The top of a dock's suction motor needs a piece that centres it, seals its inlet and keeps exhaust air in its casing. Heights are from the top of the motor's can, on its axis.

- Can: 96 mm across, with a 36 mm inlet in its top.
- Casing round it: 106 mm bore at the rim, narrowing by 0.6° a side on the way down; 2 mm wall, rim at +2 mm.
- A notch in the casing at 215° lets in a 4 mm lead. It is 4.2 mm wide at its foot, at −40 mm, and widens by 3° a side up to the rim. The lead lies at the bottom.
- Deck: underside at +5.5 mm, 2.5 mm thick, with a 56 mm hole.
- Bag chamber: floor's underside at +13 mm, with a 42 mm grille.

Suction reaches 27 kPa. The motor weighs 0.9 kg and spins at 35,000 rpm in warm air. 100,000 a year.

One compression-moulded EPDM ring can do all the sealing and still isolate the motor.

A skirt 4.9 mm thick reaches 9 mm down between can and casing, to grip the one and keep exhaust from rising past the other. Plain, it would do neither surely: its 96 mm bore has no squeeze on the can, and its outside is 0.1 mm short of the casing at the rim and barely touches it at the foot. A rounded bead therefore runs round its outside, 5 mm below the can's top, 2 mm wide and 0.6 mm high. The casing squeezes the bead by 0.57 mm and presses the skirt onto the can.

A tongue hangs from the skirt and fills the lead's notch down to the lead. Alone, it would hang free for 27 mm below the skirt, about 2.4 mm thick, with nothing to stop it outward. With a modulus of 4 MPa, only 0.14 kPa of exhaust pressure would bend its end by 1.5 × 0.00014 × 27⁴ / (4 × 2.4³) = 2 mm, right out of the casing's wall. It therefore has a flange on its inner face, 1.5 mm thick at its end and 2 mm wider than the notch on each side, which follows the casing's bore and which the exhaust presses against it.

Suction on the 45 mm bore lifts the motor with 0.027 × 1,590 = 43 N, less its weight of 9 N. A shoulder 5.5 mm thick, out to 70 mm across, therefore lies between can and deck and takes those 34 N.

A tapering neck passes through the deck with 0.2 mm to spare all round. It stands 1.5 mm taller than the gap to the chamber's floor, so closing the dock squeezes its 3 mm lip tight. The bore is wider than both grille and inlet and doesn't throttle the air.

CAD program (build123d, mm):

```python
"""Upper motor mount, on the motor's axis; the top of the motor's can is at z = 146."""

import math
from build123d import *

DOCK_WALL = 2.5
DRAFT = 0.6
SEAM_Z = 151
STEP_Z = SEAM_Z + 3
TUB_Z = 162
TUB_WALL = 3
DOCK_MOTOR_Z = (56, 114, 146)
LEAD_NOTCH = (215, 4.2, 106)


def rect(x0, x1, y0, y1, r=0):
    with BuildSketch() as sketch:
        with Locations(((x0 + x1) / 2, (y0 + y1) / 2)):
            Rectangle(abs(x1 - x0), abs(y1 - y0))
        if isinstance(r, tuple):  # one radius at the left, one at the right
            fillet(sketch.vertices().group_by(Axis.X)[0], r[0])
            fillet(sketch.vertices().group_by(Axis.X)[-1], r[1])
        elif r:
            fillet(sketch.vertices(), r)
    return sketch.sketch


def window(x, y, width, height, r=0):
    return rect(x - width / 2, x + width / 2, y - height / 2, y + height / 2, r)


def polygon(*points, r=0):
    with BuildSketch() as sketch:
        with BuildLine():
            Polyline(*points, close=True)
        make_face()
        if r:
            fillet(sketch.vertices(), r)
    return sketch.sketch


def prism(sketch, start, end, taper=DRAFT, on=Plane.XY):
    """The sketch extruded from start to end along the plane's normal, narrowing on the way by the taper."""
    way = on.z_dir * math.copysign(1, end - start)
    solids = [Solid.extrude(face, way * abs(end - start)) for face in (on.offset(start) * sketch).faces()]
    if taper:
        sides = lambda solid: [face for face in solid.faces() if abs(face.normal_at().dot(way)) < 0.5]
        solids = [solid.draft(sides(solid), Plane(on.offset(start).origin, z_dir=way), taper) for solid in solids]
    return Part(solids)


def revolved(*profile, arc=360, start=0):
    """A profile of (radius, height) turned about z."""
    with BuildPart() as solid:
        revolve(Plane.XZ.rotated((0, 0, start)) * polygon(*profile), Axis.Z, arc)
    return solid.part


CAN_D = 96


def lead_notch(out=0):
    angle, width, low = LEAD_NOTCH
    return prism(Rot(0, 0, angle) * window(54, 0, 8, width + 2 * out), low, SEAM_Z - 3, -3)


can, deck, floor = DOCK_MOTOR_Z[2], STEP_Z - DOCK_WALL, TUB_Z - TUB_WALL + 1.5
with BuildPart() as mount:
    add(revolved((CAN_D / 2, can - 9), (52.9, can - 9), (52.9, can + 2), (36, can + 3), (35, deck), (27.8, deck), (25.5, floor), (22.5, floor), (22.5, can), (CAN_D / 2, can)))
    with Locations((0, 0, can - 5)):
        Torus(52.37, 1.13)  # leaves a bead 2 wide and 0.6 high, which the casing squeezes
    low = LEAD_NOTCH[2] + LEAD_NOTCH[1]
    add(lead_notch() & revolved((52.2, low), (54.4, low), (54.9, can + 2), (52.2, can + 2)))  # shuts the casing's notch over the lead
    add(lead_notch(2) & revolved((51.1, low), (52.6, low), (52.88, can - 8), (51.1, can - 8)))  # its flange, which the exhaust presses against the casing

result = mount.part
```
